Design the lid of a submerged pump head that holds mains parts. It closes the housing for good and must keep water out for three years, at 18 to 30 °C.

Take z from the housing's rim, x from the front, y from the middle. The housing is flame-retardant ABS, 81 × 55 mm in barrel outline, with a lip 2 mm tall set in by 1.3 mm all round. The outline's sides are arcs of 270 mm radius, its front is one of 300 mm and its back is straight; front and back fall away from the middle by 1 degree to each side. The corners have a radius of 5.5 mm in front and 3 mm at the back. Resin inside stands up to z = 1.5.

A flat cord, 5.2 × 3.2 mm, leaves upward at x = 47.5, y = 18. On it sits a rubber water stop, 7.5 mm thick, ending at z = 14, with a sealing rib of 8.8 mm at z = 11. The cord must not chafe. A rating label of 40 × 20 mm goes on top. Height is limited to 25 mm.

100,000 a year.

The same flame-retardant ABS as the housing lets me join the two with solvent cement all round, which leaves no gasket to age. A rebate in the rim slips over the lip with 0.05 mm for the cement.

The top is a dome with 2 mm walls, 16.2 mm at its crown. At the cord it is still about 14 mm high, so the boss for the water stop stands only some 3 mm proud and ends at z = 17.

Inside the boss is a pocket of about 8.2 mm with a flared entry. It squeezes the 8.8 mm rib by 0.3 mm all round and stops at a shoulder at z = 15. Above it the cord passes a 6 mm hole that flares to 8 mm in a quarter round of 1 mm radius, to spare it a sharp edge. A plain 45-degree cone of the same size would leave one edge at z = 16 and another at z = 17, and the cord could chafe on them.

The label lies in a recess of 42 × 22 mm, 0.6 mm deep. The sides have 1.5 degrees of draft, and the mould halves meet in the cord's hole.

The part in CadQuery (millimetres):

```python
"""Cap."""

import math
import cadquery as cq

LENGTH, WIDTH = 81, 55
SIDE_R, FRONT_R, CORNER_R, BACK_CORNER_R = 270, 300, 5.5, 3
SIDE_CENTRE = SIDE_R - WIDTH / 2
DRAFT = 0.6
CEMENT_GAP = 0.05
LIP_H = 2
LIP_IN = 1.3
CROWN_X, CROWN_H, CROWN_R, CROSS_R, CAP_WALL, CAP_DRAFT, CAP_EDGE_R = 56, 16.2, 240, 90, 2, 1.5, 0.8
LABEL_X, LABEL_L, LABEL_W, LABEL_DEEP = 52, 42, 22, 0.6
CORD_X = 47.5
CORD_Y = 18
CORD_W = 5.2
CORD_BOSS_D = 12
CORD_BOSS_H = 17
CORD_POCKET_D, CORD_POCKET_Z = 8.2, (7, 15)


def rise(length, angle=DRAFT):
    return length * math.tan(math.radians(angle))


def on_arc(centre, radius, towards):
    """The point of a circle that lies towards another point."""
    return centre + (towards - centre).normalized() * radius


def plan(work, inset, shrink=0):
    """One side of the outline, from just past the middle seam. Front and back fall away from the seam by 1 degree, as the housing's do."""
    low = -rise(FRONT_R, 1)
    side, side_r = cq.Vector(LENGTH / 2, -SIDE_CENTRE), SIDE_R - inset - shrink
    front, front_r = cq.Vector(FRONT_R, low), FRONT_R - inset - shrink
    lean = math.radians(1)
    normal, along = cq.Vector(math.cos(lean), math.sin(lean)), cq.Vector(-math.sin(lean), math.cos(lean))
    back = (LENGTH - inset) * math.cos(lean) - shrink  # distance of the back face from the origin

    # front corner, touching the front and side arcs
    r1 = max(CORNER_R - inset, 1) - shrink
    span = front - side
    u = span.normalized()
    a = ((side_r - r1) ** 2 - (front_r - r1) ** 2 + span.Length**2) / (2 * span.Length)
    corner1 = side + u * a + cq.Vector(-u.y, u.x) * math.sqrt((side_r - r1) ** 2 - a**2)

    # back corner, touching the side arc and the back face
    r2 = max(BACK_CORNER_R - inset, 1) - shrink
    b = back - r2 - side.dot(normal)
    corner2 = side + normal * b + along * math.sqrt((side_r - r2) ** 2 - b**2)

    p0 = cq.Vector(FRONT_R - front_r, low)
    p1 = on_arc(front, front_r, corner1)
    p2 = on_arc(side, side_r, corner1)
    p3 = on_arc(side, side_r, corner2)
    p4 = corner2 + normal * r2
    return (
        work.moveTo(p0.x, p0.y)
        .threePointArc(on_arc(front, front_r, (p0 + p1) * 0.5), p1)
        .threePointArc(on_arc(corner1, r1, (p1 + p2) * 0.5), p2)
        .threePointArc(on_arc(side, side_r, (p2 + p3) * 0.5), p3)
        .threePointArc(on_arc(corner2, r2, (p3 + p4) * 0.5), p4)
        .lineTo((back - low * math.sin(lean)) / math.cos(lean), low)
        .close()
    )


def tub(inset, height, angle=DRAFT):
    """The outline drawn up to a height, narrowing by the draft angle."""
    bottom = plan(cq.Workplane("XY"), inset)
    side = plan(bottom.workplane(offset=height), inset, rise(height, angle)).loft(ruled=True)
    half = cq.Workplane("XY").box(2 * LENGTH, WIDTH, 4 * CROWN_H, centered=(True, False, True))
    return side.intersect(half).mirror("XZ", union=True)


def turned(*points):
    """A round body about the z axis: points are (radius, z)."""
    return cq.Workplane("XZ").polyline(points).close().revolve(360, (0, 0, 0), (0, 1, 0))


def dome(down):
    """All that lies under the cap's crown, lowered by down."""
    half = WIDTH / 2 + 5
    centre = CROWN_H - CROSS_R
    radius = CROSS_R - down
    shoulder = centre + math.sqrt(radius**2 - half**2)
    axis_z = CROWN_H - CROWN_R
    return (
        cq.Workplane("YZ", origin=(CROWN_X, 0, 0))
        .moveTo(-half, -25)
        .lineTo(half, -25)
        .lineTo(half, shoulder)
        .threePointArc((0, centre + radius), (-half, shoulder))
        .close()
        .revolve(30, (0, axis_z, 0), (1, axis_z, 0))
        .rotate((CROWN_X, 0, axis_z), (CROWN_X, 1, axis_z), -20)
    )


def make_cap():
    pocket, hole, (low, shoulder) = CORD_POCKET_D / 2, CORD_W / 2 + 0.4, CORD_POCKET_Z
    label = (
        cq.Workplane("XY", origin=(LABEL_X, 0, 0))
        .box(LABEL_L, LABEL_W, 2 * CROWN_H, centered=(True, True, False))
        .cut(dome(LABEL_DEEP))
    )
    cap = tub(0.1, CROWN_H + 1, CAP_DRAFT).intersect(dome(0))
    cap = cap.faces(">Z").edges().fillet(CAP_EDGE_R)

    boss = cq.Workplane(
        obj=cq.Solid.makeCone(
            CORD_BOSS_D / 2 + 0.1,
            CORD_BOSS_D / 2,
            CORD_BOSS_H - CROWN_H + 5,
            cq.Vector(CORD_X, CORD_Y, CROWN_H - 5),
        )
    )
    cap = cap.union(boss.faces(">Z").edges().fillet(0.6))

    cap = cap.cut(tub(CAP_WALL, CROWN_H, CAP_DRAFT).intersect(dome(CAP_WALL)))
    cap = cap.cut(tub(LIP_IN - CEMENT_GAP, LIP_H + 0.2))  # cemented all round the lip
    cap = cap.cut(label)

    # pocket for the water stop, and a mouth flared against chafing
    post = turned((0, low), (pocket + 1.4, low), (pocket + 1.5, shoulder), (0, shoulder))
    bore = turned(
        (0, low), (pocket + 0.5, low), (pocket, low + 1.5), (pocket - rise(shoulder - low), shoulder), (hole, shoulder),
        (hole, CORD_BOSS_H), (0, CORD_BOSS_H),
    )
    cap = cap.union(post.translate((CORD_X, CORD_Y, 0)))
    cap = cap.cut(bore.translate((CORD_X, CORD_Y, 0)))
    return cap.faces("%CYLINDER").edges(">Z").fillet(1)  # the flare: a quarter round at the top of the cord's hole


result = make_cap()
```
